Close the top of a 128.3 mm round river instrument, 200 a year, with a cap that also carries its cable and a mast. Heights are from the seam. Below, it slides over a spigot of 115.9 mm that has O-rings and, for its first 10 mm, a 117.3 mm foot with eight M3 holes at 7 mm. Electronics and leads fill the inside to 63 mm. A clamp collar must slide on the outside up to 73 mm. There a 20 mm round stop with an M6 screw, centred at 83 mm, lands on it. The cable's bulkhead has a 7/16-20 thread 13 mm long and takes a 21 mm plug, leaving sideways, 135° round from the stop. On top stands a mast foot with a 29.9 mm pilot, 1.5 mm high, and three M5 screws on a 38 mm radius; a knock on the mast brings 38 N m. Total height may reach 115 mm.

The 38 N m on the mast foot asks for thread depth. The worst M5 screw pulls about 375 N, so the holes are tapped 13 mm deep. The sideways connector needs a recess 26 mm deep, which sets the roof at 32 mm. Acetal bar, hollowed on the lathe, gives that thickness together with a sealing bore, and needs no coating in river water.

The bore is 116 mm, up to 70 mm above the seam. Its mouth is 117.4 mm, so the O-rings pass the screw holes without being cut, then meet a taper.

The connector sits in a milled recess, 27 mm wide and open at the side and top, on a flat at 46 mm radius. A 44 mm well in the roof's underside meets its bore, so the leads can turn down into the housing. The stop has a shallow round seat of its own. The top edge has a 9 mm radius. Overall height is 102.3 mm.

CAD program (CadQuery, mm):

```python
"""Connector cap. z runs up from the instrument's lower face, so the seam that heights are given from lies at z = 157; the connector faces +x."""

import math
import cadquery as cq

CAN_D = 128.3
CAN_H = 259.3
CAN_BORE = 116
SEAMS = (32, 157)
SEAM_SCREWS = 8
SEAM_SCREW_Z = 7
SEAM_SINK = 7.6
MOUTH_BORE = 117.4
MOUTH_H = 10
CAP_ROOF = 227
CAP_WELL_D = 44
CAP_WELL_Z = 253
CAP_EDGE = 9
PORT_Z, PORT_SEAT, PORT_W = 246.5, 46, 27  # 19 of the plug's locking sleeve stand out of the recess
LUG_D, LUG_L, LUG_SEAT, LUG_Z, LUG_TURN, LUG_TAP = 20, 14, 62.5, 240, -135, 18  # the round stop: it lands on the collar when the clamp is slack, and a lanyard that secures the instrument is tied to it
FOOT_PILOT = 30
FOOT_PILOT_H = 1.5
FOOT_SCREW_R = 38
FOOT_TAP = 13
FOOT_TURNS = (60, 180, 300)
WET_D = 11.11


def tan(degrees):
    return math.tan(math.radians(degrees))


def polar(radius, degrees, z):
    return (radius * math.cos(math.radians(degrees)), radius * math.sin(math.radians(degrees)), z)


def turned(*outline):
    """A solid of revolution about z, from its half section (r, z)."""
    return cq.Workplane("XZ").polyline(outline).close().revolve(360, (0, 0, 0), (0, 1, 0))


def tapped(d, pitch, depth):
    """A blind tapped hole from z = 0 downward, drilled two pitches deeper."""
    core = (d - pitch) / 2
    return turned((0, 1), (d / 2, 1), (d / 2, -depth), (core, -depth), (core, -depth - 2 * pitch), (0, -depth - 2 * pitch - core * tan(31)))


def radial(turn, radius, z):
    """A plane on a cylinder about z, its normal outward."""
    return cq.Plane(origin=polar(radius, turn, z), xDir=(0, 0, -1), normal=polar(1, turn, 0))


def mouth(seam):
    """The half section of the end that slides over a spigot, with its lead-in for the O-rings."""
    return [(CAN_BORE / 2, seam + MOUTH_H + 2.5), (MOUTH_BORE / 2, seam + MOUTH_H + 0.5), (MOUTH_BORE / 2, seam + 0.5), (MOUTH_BORE / 2 + 0.5, seam), (CAN_D / 2 - 0.4, seam), (CAN_D / 2, seam + 0.4)]


def seam_places(seam, radius):
    return [radial(360 * k / SEAM_SCREWS, radius, seam + SEAM_SCREW_Z) for k in range(SEAM_SCREWS)]


def mouth_holes(seam):
    hole = turned((0, 1), (SEAM_SINK / 2 + 1, 1), (1.7, 1.7 - SEAM_SINK / 2), (1.7, -8), (0, -8)).val()
    return [hole.moved(place.location) for place in seam_places(seam, CAN_D / 2)]


cap = turned(*mouth(SEAMS[1]), (CAN_D / 2, CAN_H), (0, CAN_H), (0, CAP_WELL_Z), (CAP_WELL_D / 2, CAP_WELL_Z), (CAP_WELL_D / 2, CAP_ROOF), (CAN_BORE / 2, CAP_ROOF))
cap = cap.faces(">Z").edges().fillet(CAP_EDGE)

# the connector's recess
recess = cq.Workplane("YZ", origin=(PORT_SEAT, 0, PORT_Z + 10)).slot2D(20 + PORT_W, PORT_W, 90).extrude(40)
port = cq.Workplane(radial(0, PORT_SEAT, PORT_Z)).circle(WET_D / 2).extrude(-(PORT_SEAT - CAP_WELL_D / 2 + 2))
cap = cap.cut(recess).cut(port)

lug = radial(LUG_TURN, LUG_SEAT, LUG_Z)
cap = cap.cut(cq.Workplane(lug).circle(LUG_D / 2 + 0.1).extrude(LUG_L))
cap = cap.cut(tapped(6, 1, LUG_TAP).val().moved(lug.location))

cap = cap.cut(cq.Workplane(origin=(0, 0, CAN_H)).circle(FOOT_PILOT / 2).extrude(-(FOOT_PILOT_H + 0.3)))
for a in FOOT_TURNS:
    cap = cap.cut(tapped(5, 0.8, FOOT_TAP).translate(polar(FOOT_SCREW_R, a, CAN_H)))

for hole in mouth_holes(SEAMS[1]):
    cap = cap.cut(hole)

result = cap
```
